- Joins the brush roller of a robot vacuum to its gearbox. Datum: end face of the roller's core, z outward (mm).
- Core: 24 outside, ABS, with an 18 mm bore flattened on one side at 7.6 from the axis, drafted 0.6° inward. The joint is permanent.
- Gearbox socket: 7.05 square, corners 0.6, from z 6.4 to 13.3, narrowing inward at 0.6° a side, with a lead-in before it.
- The gearbox's bearing boss, 23.9 across, faces the core at z 4.6. Hair must not creep from the roller into it.
- The floor lies 19 from the axis.
- Owners pull the roller out sideways to clean it and push it back without looking.
- Torque 0.05 N·m, 0.2 at a stall; 1,150 rpm.
- 50,000 a year.

The plug is ABS like the core, so that the two bond well, and moulding gives the D-shaped spigot and the square together.

The spigot goes 8 mm into the core with 0.05 mm of play for glue. Its flat carries the torque, so the bond only has to hold it in.

Outside sits a collar, 30 mm across and 2 mm thick. It stands 3 mm proud of the core and of the bearing boss, and turns wound hair back before it reaches the gearbox. It still clears the floor by 4 mm.

A 7 mm square reaches out to z 13 and enters the socket by 6.6 mm. It has the same draft as the socket, so the play is about 0.14 mm along its whole length, enough to find its way in by feel. At a stall its torsional stress is about 200 / (0.208 × 7³) = 3 MPa.

The spigot is bored 11 mm and the square 3 mm, which keeps thick plastic from sinking.

The part in CadQuery (millimetres):

```python
"""Roller drive plug."""

import cadquery as cq

WALL = 2
DRAFT = 0.6
CORE_D = 24
DRIVE_SQUARE = 7
SQUARE_END = 13
COLLAR = CORE_D + 6
BOND = 0.05  # play of a bonded seat


def bore(d, z0, z1):
    """Round cutter, true at z0 and narrowing towards z1 by its draft."""
    return cq.Workplane("XY", origin=(0, 0, z0)).circle(d / 2).extrude(z1 - z0, taper=DRAFT)


def roller_plug():
    """Spigot and hair collar; z points out of the core."""
    flat = 7.6 - BOND / 2
    key = (
        cq.Workplane("XY")
        .center((flat - 12) / 2, 0)
        .rect(flat + 12, 24)
        .extrude(-8, taper=DRAFT)
    )
    spigot = (
        cq.Workplane("XY")
        .circle((CORE_D - 6 - BOND) / 2)
        .extrude(-8, taper=DRAFT)
        .intersect(key)
    )
    collar = cq.Workplane("XY").circle(COLLAR / 2).extrude(WALL)
    return spigot.union(collar).cut(bore(11, -8, 0))


drive = (
    cq.Workplane("XY", origin=(0, 0, WALL))
    .placeSketch(cq.Sketch().rect(DRIVE_SQUARE, DRIVE_SQUARE).vertices().fillet(0.8))
    .extrude(SQUARE_END - WALL, taper=DRAFT)
)

plug = roller_plug().union(drive).cut(bore(3, 0, SQUARE_END - 2.5))

result = plug
```
